We need the main beam of a tractor-mounted harrow, lying across the direction of travel. Measure from its middle.

- Two forward plates, 12 mm thick and 90 mm high, are welded to its front at 313 mm each side. They carry it from the tractor.
- Two lugs, 76 mm long fore and aft, are welded on top at 84 mm each side.
- Four stakes clamp round it at 254 and 762 mm each side. Each clamp is 76 mm wide and will be bent to suit your outside shape. The stakes must not turn, but must slide along when slackened.

An outer stake pulls back with up to 1.8 kN, and each stake can twist the beam with 0.58 kN·m. Plates will close the ends. It lives outdoors. Keep it under 2.19 m long, since the harrow may be 2.2 m wide and the end plates add 4 mm each. Yearly need: 400.

The stakes must slide but not turn, which points to a square tube: its shape stops the turning, where a round one would rely on friction. I take 100 × 100 × 5 mm stock in S355, sawn to 2,134 mm.

Bending doesn't set the size. The outer stake gives 1.8 kN × 449 mm / 54,000 mm³ = 15 MPa at the forward plate. The attachments do. With 10 mm corners, each face has an 80 mm flat, enough for the 76 mm lugs and most of the plates' height. Across those 80 mm, the 0.58 kN·m twist becomes a couple of about 7 kN on the clamp.

With its ends closed the tube would hold any water that got in, so a 6 mm drain goes through the bottom wall 40 mm from each end.

CAD program (OpenSCAD, mm):

```openscad
// Boom tube.

$fn = 96;

IN = 25.4;
BOOM = 100;
BOOM_L = 84 * IN;
BOOM_R = 10;  // the corner of stock tube
BOOM_WALL = 5;
DRAIN_D = 6;
DRAIN_IN = 40;

module rounded_square(size, r) {
    offset(r = r)
        square(size - 2 * r, center = true);
}

module drains() {
    for (side = [-1, 1])
        translate([0, side * (BOOM_L / 2 - DRAIN_IN), -BOOM])
            cylinder(d = DRAIN_D, h = BOOM);
}

module tube() {
    difference() {
        rotate([90, 0, 0])
            linear_extrude(height = BOOM_L, center = true)
                difference() {
                    rounded_square(BOOM, BOOM_R);
                    rounded_square(BOOM - 2 * BOOM_WALL, BOOM_R - BOOM_WALL);
                }
        drains();
    }
}

tube();
```
